- Carries a robot's wrist and its two motors; 1,000 a year, indoors. Datum: wrist bend axis; y forward, x right, z up, mm.
- Rear joint, y -195: M4 threads at x ±46, z ±22; Ø4 dowels at x ±46. The leads come in through its middle.
- Wrist: 54 wide at its axis, with a Ø65 neck; bends ±120°, then reaches 64 behind the axis within z ±51.
- Its reducer (right) and trunnion (left): Ø50 bodies, Ø62 flanges seated at x ±37, eight M3 on Ø56, the first 22.5° off y. A Ø3 pin at z 28 clocks the reducer.
- Wrist origin: a Ø5 gauge pin goes through the left tine at y -28, z -30.
- Motors, 40 square, lying across: 90 long at y -151.5, shaft right; 80 long at y -102, shaft left. Their sliding plates sit on x ±41.5, each held by four M3, 10 before and behind the motor's axis at z ±24.
- Side covers on x ±41.5: M3 at y -176 and -62, z ±35; y 36.5, z 0.
- Top cover on z 45: 66 × 110, centred y -138; six M3 at x ±27.5, y -186, -138 and -90.
- Cable post: M4 at (-37.5, -69, 43.5), leaning 13.5° outward.
- Load: 4 kg, 182 beyond the axis.

A hollow body with a fork in front suits sand casting in A356. It is parted through its middle, and cores form the motor room and the slot between the tines. The load bends the rear joint with 4 × 9.81 × (0.182 + 0.195) = 14.8 N m, held by four M4 screws through a collar.

The slot is 68 wide for the Ø65 neck and ends 72 behind the axis, 8 clear of the bent wrist. A 6 web parts it from the motor room. The tines are 7.5 thick, with bosses inside that give both Ø50 seats a depth of 8.

Each motor has a 45 × 41.4 window in both sides. The 90 long one is longer than the body is wide, so its end passes out under the opposite cover. The extra 5 along the forearm is for sliding the motor to tension its belt.

A top window gives access to the leads and plugs.

CAD program (FreeCAD, mm):

```python
"""Forearm. The wrist bend axis lies at y 335, z 0."""

import math

import FreeCAD as App
import Part
from FreeCAD import Vector

FOREARM = 335
DRAFT = 1.2
STOCK = 2
WALL = 5
BLEND = 3
LEAD_IN = 0.5
TIGHT = 0.02
PITCH = {3: 0.5, 4: 0.7}
CLEARANCE = {4: 4.5}
DOWEL, CLOCK_PIN, PIN_SEAT, SLIP = 4, 3, 4.5, 0.02  # a pin clocks the reducer's flange
ORIGIN_PIN = 5
FLANGE_D, BOLT_CIRCLE, BOLTS, BOLT_START, BODY_D = 62, 56, 8, 22.5, 50
BELT_PITCH, PULLEY_TEETH, J5_BELT_TEETH, J6_BELT_TEETH = 3, 24, 125, 92
PLATE_SLOTS = [(u, v) for u in (-10, 10) for v in (-24, 24)]
MOTOR_WINDOW = (45, 41.4, 4.2)
TOP_CROWN = 160
SIDE_CROWN = 265
CORNER = 10
ROOT_END = 140
COLLAR_END = 152
COLLAR_HALF = 56
FOREARM_HEIGHT = 49
FOREARM_HALF, SLOT_START, SLOT_HALF, TINE_BOSS, TINE_BOSS_R, J5_SEAT = 41.5, 263, 34, 29, 35, 37
COLLAR_HOLES, COLLAR_DOWELS = [(u, v) for u in (-46, 46) for v in (-22, 22)], [(-46, 0), (46, 0)]
SIDE_COVER_HOLES = [(159, -35), (159, 35), (273, -35), (273, 35), (371.5, 0)]
TOP_COVER = (66, 110, 8)
TOP_WINDOW = (40, 84, 8)
TOP_COVER_Y = 197
TOP_FACE = 45
TOP_HOLES = [(u, v) for u in (-27.5, 27.5) for v in (-48, 0, 48)]
J5_ORIGIN = (-28, -30)
FOREARM_POST = (-37.5, 266, 43.5)
POST_LEAN = 13.5
X, Y, Z = Vector(1, 0, 0), Vector(0, 1, 0), Vector(0, 0, 1)
CENTRE = [(0, 0)]


def right(x):
    return App.Placement(Vector(x, 0, 0), App.Rotation(Y, Z, X))


def left(x):
    return App.Placement(Vector(-x, 0, 0), App.Rotation(Y * -1, Z, X * -1))


def front(y):
    return App.Placement(Vector(0, y, 0), App.Rotation(X * -1, Z, Y))


def back(y):
    return App.Placement(Vector(0, y, 0), App.Rotation(X, Z, Y * -1))


def top(z):
    return App.Placement(Vector(0, 0, z), App.Rotation())


def at(plane, u, v, rise=0):
    """The plane with its origin moved to u, v, and raised along its normal."""
    return plane * App.Placement(Vector(u, v, rise), App.Rotation())


def polar(r, angle):
    return r * math.cos(math.radians(angle)), r * math.sin(math.radians(angle))


def ring(d, count, start=0):
    return [polar(d / 2, start + 360 * k / count) for k in range(count)]


def rounded(size, height, middle=(0, 0)):
    """A block on a rectangle (width, height, corner radius)."""
    box = Part.makeBox(size[0], size[1], height, Vector(middle[0] - size[0] / 2, middle[1] - size[1] / 2, 0))
    return box.makeFillet(size[2], [e for e in box.Edges if abs(e.Vertexes[0].Z - e.Vertexes[1].Z) > 0.1])


def turned(profile):
    """The solid of a half section, (radius, z) round its outline."""
    points = [Vector(r, 0, z) for r, z in profile]
    return Part.Face(Part.makePolygon(points + points[:1])).revolve(Vector(0, 0, 0), Z, 360)


def placed(shape, plane, points=CENTRE):
    return [shape.transformed(at(plane, *p).toMatrix()) for p in points]


def pocket(plane, size, rise, middle=(0, 0)):
    """Clears the outline from rise above the plane down to it."""
    return placed(rounded(size, rise, middle), plane)


def bore(plane, d, depth, seat=False):
    """A seat is finished to H7 and has a lead-in."""
    mouth = [(d / 2, -LEAD_IN), (d / 2 + LEAD_IN, 0)] if seat else [(d / 2, 0)]
    return placed(turned([(0, -depth), (d / 2, -depth), *mouth, (0, 0)]), plane)


def drill_point(d, depth):
    return [(0, -depth - d / 2 * math.tan(math.radians(20))), (d / 2, -depth)]


def holes(plane, points, d, depth):
    return placed(turned([*drill_point(d, depth), (d / 2, 0), (0, 0)]), plane, points)


def tapped(plane, points, d, depth):
    core, drilled = round(d - PITCH[d], 1), depth + 2 * PITCH[d]
    tap = turned([*drill_point(core, drilled), (core / 2, -depth), (d / 2, -depth), (d / 2, 0), (0, 0)])
    return placed(tap, plane, points)


def reamed(plane, points, d, depth):
    core, drilled = round(d - 0.2, 1), depth + 1
    reamer = turned([*drill_point(core, drilled), (core / 2, -depth), (d / 2, -depth), (d / 2, 0), (0, 0)])
    return placed(reamer, plane, points)


def spot_face(plane, points, d, rise):
    """Counterbores with their floor on the plane."""
    return placed(Part.makeCylinder(d / 2, rise), plane, points)


def flange_pin():
    """Midway between two screws."""
    return polar(BOLT_CIRCLE / 2, 90 + (BOLT_START + 180 / BOLTS) % (360 / BOLTS))


def span(teeth):
    """Distance between the shafts at which the belt is taut."""
    return (teeth - PULLEY_TEETH) * BELT_PITCH / 2


J5_MOTOR_Y, J6_MOTOR_Y = FOREARM - span(J5_BELT_TEETH), FOREARM - span(J6_BELT_TEETH)
TOP_SEAT = at(top(TOP_FACE), 0, TOP_COVER_Y)
POST_SEAT = App.Placement(Vector(*FOREARM_POST), App.Rotation(Y, -POST_LEAN))


def arc(a, b, c):
    return Part.Arc(a, b, c).toShape()


def crowned(half, height, y):
    """Section of the collar: four arcs with rounded corners."""
    top_centre, side_centre = Vector(0, y, height - TOP_CROWN), Vector(half - SIDE_CROWN, y, 0)
    r1, r2 = TOP_CROWN - CORNER, SIDE_CROWN - CORNER
    between = side_centre - top_centre
    d = between.Length
    along = between * (1 / d)
    across = Vector(along.z, 0, -along.x)
    a = (r1**2 - r2**2 + d**2) / (2 * d)
    corner = top_centre + along * a + across * math.sqrt(r1**2 - a**2)

    # the corner's arc runs from the top crown to the side crown
    start = top_centre + (corner - top_centre) * (TOP_CROWN / r1)
    end = side_centre + (corner - side_centre) * (SIDE_CROWN / r2)
    way = start + end - corner * 2
    middle = corner + way * (CORNER / way.Length)

    def flip(p, sx, sz):
        return Vector(sx * p.x, p.y, sz * p.z)

    edges = []
    for s in (1, -1):
        edges += [
            arc(flip(start, -s, s), Vector(0, y, s * height), flip(start, s, s)),
            arc(flip(start, s, s), flip(middle, s, s), flip(end, s, s)),
            arc(flip(end, s, s), Vector(s * half, y, 0), flip(end, s, -s)),
            arc(flip(end, s, -s), flip(middle, s, -s), flip(start, s, -s)),
        ]
    return Part.Face(Part.Wire(edges))


def forearm_casting():
    half, height = FOREARM_HALF + STOCK, FOREARM_HEIGHT - 0.3
    edge = math.sqrt(TOP_CROWN**2 - half**2) - TOP_CROWN + height
    a, b = Vector(-half, FOREARM, edge), Vector(half, FOREARM, edge)
    c, d = Vector(half, FOREARM, -edge), Vector(-half, FOREARM, -edge)
    crown = arc(a, Vector(0, FOREARM, height), b)
    end = Part.Face(Part.Wire([
        crown,
        Part.LineSegment(b, c).toShape(),
        arc(c, Vector(0, FOREARM, -height), d),
        Part.LineSegment(d, a).toShape(),
    ]))
    sides = Part.makePolygon([b, Vector(half, FOREARM, 0), Vector(-half, FOREARM, 0), a])
    upper = Part.Face(Part.Wire([crown] + sides.Edges))

    collar = crowned(COLLAR_HALF, FOREARM_HEIGHT, ROOT_END).extrude(Y * (COLLAR_END + 3 - ROOT_END))
    tip = COLLAR_END + 2.5
    low = tip - 60 * math.tan(math.radians(DRAFT))
    outline = [(-60, 130), (60, 130), (60, low), (0, tip), (-60, low), (-60, 130)]
    drafted = Part.Face(Part.makePolygon([Vector(x, y, -70) for x, y in outline])).extrude(Z * 140)
    collar = collar.common(drafted)

    body = end.extrude(Y * -(FOREARM - COLLAR_END + 2))
    body = body.fuse(upper.revolve(Vector(0, FOREARM, 0), X * -1, 180))
    body = body.fuse(collar).removeSplitter()

    # between the tines
    slot = rounded((2 * SLOT_HALF, 130, 10), 112, (0, SLOT_START + 65)).translated(Vector(0, 0, -56))
    for s in (1, -1):
        slot = slot.cut(Part.makeCylinder(TINE_BOSS_R, 10, Vector(s * TINE_BOSS, FOREARM, 0), X * s))

    room_end = SLOT_START - WALL - 1
    room = rounded((2 * (FOREARM_HALF - 6.5), 2 * (TOP_FACE - 6), 6), room_end - COLLAR_END + 4)
    room = room.makeFillet(BLEND, [e for e in room.Edges if abs(e.Vertexes[0].Z - e.Vertexes[1].Z) < 0.1])
    root = rounded((62, 70, 14), 25)
    for tool in placed(root, front(ROOT_END - 12)) + placed(room, back(room_end)) + [slot]:
        body = body.cut(tool)
    return body


forearm = forearm_casting()
cuts = []
for side, s, motor in ((right, 1, J5_MOTOR_Y), (left, -1, J6_MOTOR_Y)):
    face, j5 = side(FOREARM_HALF), at(side(FOREARM_HALF), s * FOREARM, 0)
    j5_seat = at(j5, 0, 0, J5_SEAT - FOREARM_HALF)
    # cover face
    cuts += pocket(face, (250, 124, 10), COLLAR_HALF - FOREARM_HALF + 1, (s * (COLLAR_END + 125), 0))
    # motor windows
    for y in (J5_MOTOR_Y, J6_MOTOR_Y):
        cuts += pocket(at(face, s * y, 0, -8), MOTOR_WINDOW, 8)
    # flange recess and J5 seat
    cuts += bore(j5, FLANGE_D + 0.6, FOREARM_HALF - J5_SEAT)
    cuts += bore(j5_seat, BODY_D, J5_SEAT - TINE_BOSS + 1, seat=True)
    # J5 flange screws, motor plate screws, cover screws
    cuts += tapped(j5_seat, ring(BOLT_CIRCLE, BOLTS, BOLT_START), 3, 10)
    cuts += tapped(at(face, s * motor, 0), PLATE_SLOTS, 3, 8)
    cuts += tapped(face, [(s * u, v) for u, v in SIDE_COVER_HOLES], 3, 9)
# J5 flange pin
cuts += reamed(at(right(J5_SEAT), FOREARM, 0), [flange_pin()], CLOCK_PIN - TIGHT, PIN_SEAT)
# J5 origin
cuts += reamed(left(FOREARM_HALF), [(-FOREARM - J5_ORIGIN[0], J5_ORIGIN[1])], ORIGIN_PIN, FOREARM_HALF - SLOT_HALF + 0.5)
# collar screws and dowels
cuts += holes(back(ROOT_END), COLLAR_HOLES, CLEARANCE[4], COLLAR_END - ROOT_END + 1)
cuts += reamed(back(ROOT_END), COLLAR_DOWELS, DOWEL + SLIP, 6)
# top cover face, window and screws
cuts += pocket(TOP_SEAT, (90, TOP_COVER[1] + 13, 8), 5, (0, -6))
cuts += pocket(at(TOP_SEAT, 0, 0, -7), TOP_WINDOW, 7)
cuts += tapped(TOP_SEAT, TOP_HOLES, 3, 8)
# post
cuts += spot_face(POST_SEAT, CENTRE, 8, 3)
cuts += tapped(POST_SEAT, CENTRE, 4, 7.5)

for tool in cuts:
    forearm = forearm.cut(tool)

result = forearm.removeSplitter()
Part.show(result)
```
